Two gearmotors hang on the outside of a tray stacker's steel frame, and this part carries both. Positions are from the lift motor's output axis, forward and up.
- Frame: a level 50.8 mm square tube has its top face at −146.6 mm; another has its underside at +127.6 mm.
- Lift motor: 14 kg, with its centre of mass about 100 mm out; four M8 threads on a 62 mm square. A 32 mm coupling is passed in through the part from outside.
- Infeed motor: 10 kg, same pattern, axis at (191, 0). It must shift 5 mm either way, forward and back, to tighten its chain. The chain pulls on its shaft, forward and up, with up to 480 N, 92 mm inside the plate.
- Chain guard: two M6 studs, 75 and 135 mm from the infeed axis on a line rising 33.4° forward.
- Earth screw: M6 at (−40, −120).
- A 1.2 mm panel lies between part and motors.
- 30 a year.

A 6 mm S235 plate, 390 mm long, fits the 274.2 mm gap between the tubes and is welded to both, so the motors' weight goes straight into the frame.

The lift motor bolts through four 9 mm holes. The infeed motor has 9 mm slots with 10 mm of travel, which gives the chain its adjustment. There is a 40 mm hole at each axis; the lift's lets the 32 mm coupling through with 4 mm all round. The guard's studs and the earth screw go into M6 threads in the plate.

The lift motor's 14 kg at 100 mm makes 14 N·m. Half goes up and half down, across the 90 mm of plate left beside the hole: 7,000 / 540 mm³ = 13 MPa. The infeed motor's chain bends the plate more: 480 N at 92 mm makes 44 N·m, and the motor's 10 kg, about as far out as the lift motor's, adds 10 N·m. Half of that 54 N·m, across the 60 mm of plate left beside a window below this motor, gives at most 27,000 / 360 mm³ = 75 MPa, under a third of S235's 235 MPa. That leaves room for two windows, one between the motors and one below the infeed motor.

The model, in CadQuery:

```python
"""Drive plate. x runs forward and y up; the lift motor's axis is at (-85, 515)."""

from math import atan2, cos, degrees, radians, sin
import cadquery as cq

CLEAR = {4: 4.5, 5: 5.5, 6: 6.6, 8: 9, 10: 11}
TUBE = 50.8
HALF = TUBE / 2
LOWER_Z = 343
MID_Z = 668
HEAD = (338, 668)
TAKE_UP = 10
LIFT = (-85, 515)
INFEED_DRIVE, FRAME_EARTH = (106, 515), (-125, 395)
DRIVE_PLATE_T, DRIVE_PLATE_X = 6, (-150, 240)
DRIVE_SLOPE = degrees(atan2(HEAD[1] - INFEED_DRIVE[1], HEAD[0] - INFEED_DRIVE[0]))
CHAIN_GUARD_SCREWS = (75, 135)
DRIVE_HOLES = [(x, z) for x in (-31, 31) for z in (-31, 31)]


def slab(x, y, t, r):
    """A plate of thickness t about z = 0, its corners rounded by r."""
    return (
        cq.Workplane("XY")
        .center((x[0] + x[1]) / 2, (y[0] + y[1]) / 2)
        .rect(x[1] - x[0], y[1] - y[0])
        .extrude(t / 2, both=True)
        .edges("|Z")
        .fillet(r)
    )


def toward(point, length, angle):
    return point[0] + length * cos(radians(angle)), point[1] + length * sin(radians(angle))


def drive_holes(plate, m6):
    """The infeed motor slides in slots to take up its chain; m6 is the hole for the guard's posts and the earth screw."""
    return (
        plate.faces(">Z")
        .workplane(origin=(0, 0, 0))
        .pushPoints([LIFT, INFEED_DRIVE])
        .hole(40)
        .pushPoints([(LIFT[0] + x, LIFT[1] + z) for x, z in DRIVE_HOLES])
        .hole(CLEAR[8])
        .pushPoints([(INFEED_DRIVE[0] + x, INFEED_DRIVE[1] + z) for x, z in DRIVE_HOLES])
        .slot2D(TAKE_UP + CLEAR[8], CLEAR[8])
        .cutThruAll()
        .pushPoints([FRAME_EARTH] + [toward(INFEED_DRIVE, along, DRIVE_SLOPE) for along in CHAIN_GUARD_SCREWS])
        .hole(m6)
    )


def make_drive_plate():
    plate = slab(DRIVE_PLATE_X, (LOWER_Z + HALF, MID_Z - HALF), DRIVE_PLATE_T, 3)
    for x, y in (((-20, 40), (400, 610)), ((70, 210), (400, 450))):
        plate = plate.cut(slab(x, y, DRIVE_PLATE_T, 15))
    return drive_holes(plate, 6)


result = make_drive_plate()
```
